Job: lead two 6 mm cables past the elbow of a monitor arm, with enough slack for the joint to swing.

The clip sits on the elbow's round neck, 20.1 mm over the paint. The neck is free for 36 mm between the lower link's tube and the upper one. With the lower tube's top as datum, the neck belongs to the lower link up to 19 mm; above that it turns with the upper link. The clip must hold on the lower part, may overlap the turning part, and must touch neither tube, since the upper link folds over the lower.

It goes on from the side by hand, and the cables, with plugs on their ends, go in sideways. Only their tug loads it. Black, dry rooms, 50,000 a year.

A C-ring and a cable loop, moulded together in acetal, need no screw and can be placed by hand. The ring's free bore is 18.8 mm with 1.6 mm walls, so the 20.1 mm neck spreads it and it grips. Its mouth leaves about 14 mm between two round lips of 2.6 mm, which slide over the paint as the clip is pushed on.

The clip is 19 mm high. In the 36 mm between the tubes that leaves 17 mm to share out as clearance.

The loop is 19.8 mm inside, far more than two cables need, so they can slide and twist as the elbow swings. A 1.5 mm slit close to the ring turns the loop into a long hook. Its free end springs aside for a cable and closes behind it. Drafts run both ways from mid-height, so a plain two-part mould makes it.

The part in CadQuery (millimetres):

```python
"""Elbow clip. Origin on the neck's axis at the clip's mid-height, 16.5 mm above the lower tube's top; Z points up."""

import math

import cadquery as cq

CLIP_H = 19
CLIP_WALL = 1.6
ELBOW_GRIP = 0.6
BOSS_D = 20
LOOP_D = 23
LOOP_OFF = 21.5
MOUTH_TURN = 102
MOUTH_ANGLE = 102
LIP_D = 2.6
LOOP_SLIT, LOOP_SLIT_TURN = 1.5, -147  # the loop is a hook, whose end springs aside for cables
FINE_DRAFT = 0.7

r, h = BOSS_D / 2 - ELBOW_GRIP, CLIP_H / 2
lip_r = r + LIP_D / 2 + 0.1
lip_angles = [math.radians(MOUTH_TURN + side * MOUTH_ANGLE / 2) for side in (-1, 1)]
lips = [(lip_r * math.cos(a), lip_r * math.sin(a)) for a in lip_angles]

outline = (
    cq.Sketch()
    .circle(r + CLIP_WALL)
    .push([(LOOP_OFF, 0)])
    .circle(LOOP_D / 2)
    .reset()
    .clean()
    .vertices(">Y or <Y")
    .fillet(1.5)
    .reset()
)
clip = cq.Workplane("XY").placeSketch(outline).extrude(h, both=True, taper=FINE_DRAFT)

bore = cq.Workplane("XY").circle(r).extrude(h, both=True, taper=-FINE_DRAFT)
mouth = (
    cq.Workplane("XY")
    .polyline([(0, 0)] + [(2 * x, 2 * y) for x, y in lips])
    .close()
    .extrude(h, both=True, taper=-FINE_DRAFT)
)
loop = (
    cq.Workplane("XY", origin=(LOOP_OFF, 0, 0))
    .circle(LOOP_D / 2 - CLIP_WALL)
    .extrude(h, both=True, taper=-FINE_DRAFT)
)
slit = (
    cq.Workplane("XY", origin=(LOOP_OFF, 0, 0))
    .transformed(rotate=(0, 0, LOOP_SLIT_TURN))
    .center((LOOP_D / 2 + 1) / 2, 0)
    .rect(LOOP_D / 2 + 1, LOOP_SLIT)
    .extrude(h, both=True, taper=-FINE_DRAFT)
)
clip = clip.cut(bore).cut(mouth).cut(loop).cut(slit)

lip_beads = (
    cq.Workplane("XY")
    .pushPoints(lips)
    .circle(LIP_D / 2)
    .extrude(h, both=True, taper=FINE_DRAFT)
)
result = clip.union(lip_beads)
```
